The arm of a duct robot telescopes by hand. Two sliding members, side by side, carry the brush motor; this is one of them (600 a year). Distances run along the arm from its pivot.
- It slides under a fixed 20 mm square slotted rail whose underside ends at 303, and is clamped to it from the side at 277.
- Its front face stands at 419 drawn in and 519 drawn out. A motor plate is screwed on there, M5 on the centre line.
- A 3 mm guide plate goes on its rear end, also M5 on the centre line. The arm's hinge ends at 16.
- The clamp screw and a cable clip need M4 fixings that can be placed along its side and underside.
- Load drawn out: 3 N m at the clamp.
- It must be light, as it overhangs the robot.

Fixings along two faces and a thread in each end are what slotted profile offers as bought. So the rail is a sawn length of 20 mm 6063 profile with a 6 mm slot in all four faces. Its 4.2 mm core hole is already the tap drill size, and both ends are simply tapped M5, 14 mm deep.

I make it 400 mm long, the most that fits between the guide plate at the hinge and the front face. Drawn out it still runs 184 mm under the fixed rail, and the long overlap keeps the force at the guide plate small: 3 N m over 160 mm is 19 N.

The bending is light too. The outer skins alone give the section more than 350 mm³, so 3 N m makes less than 9 MPa. It is black anodised.

The part in build123d (millimetres):

```python
"""Front rail. z runs forward from its rear end, which stands 19 from the arm's pivot when drawn in."""

from functools import cache
from build123d import *

CORE = {3: 2.5, 4: 3.3, 5: 4.2, 6: 5.0}  # tap drills
RAIL = 20
RAIL_SLOT = ((4.6, 0), (3.1, 1.45), (3.1, 1.8), (5.5, 1.8), (5.5, 3.45), (2.85, 6.1))  # half width, depth
RAIL_CORNER, RAIL_TAP = 1.5, 14
FRONT_RAIL_L = 400
UP = (0, 0, 1)
DOWN = (0, 0, -1)
ABOVE = (Align.CENTER, Align.CENTER, Align.MIN)


def seat(at, way, x=None):
    """A place at a point, with its z along a way."""
    return Plane(origin=at, z_dir=way, x_dir=x).location


def holes(d, points):
    with Locations(*points):
        Circle(d / 2, mode=Mode.SUBTRACT)


def drilled(at, along, d, depth):
    with Locations(seat(at, along)):
        Cylinder(d / 2, depth, align=ABOVE, mode=Mode.SUBTRACT)


def mirrored(half):
    return [*half, *[(-x, y) for x, y in half[::-1]]]


@cache
def rail_section():
    with BuildSketch() as slot:
        Polygon(*mirrored([(RAIL_SLOT[0][0], RAIL / 2 + 1), *[(u, RAIL / 2 - d) for u, d in RAIL_SLOT]][::-1]), align=None)
    with BuildSketch() as section:
        RectangleRounded(RAIL, RAIL, RAIL_CORNER)
        with PolarLocations(0, 4):
            add(slot.sketch, mode=Mode.SUBTRACT)
        holes(CORE[5], [(0, 0)])
    return section.sketch


def tapped_rail(length):
    with BuildPart() as rail:
        extrude(rail_section(), amount=length)
        drilled((0, 0, 0), UP, 5, RAIL_TAP)
        drilled((0, 0, length), DOWN, 5, RAIL_TAP)
    return rail.part


@cache
def make_front_rail():
    return tapped_rail(FRONT_RAIL_L)


result = make_front_rail()
```
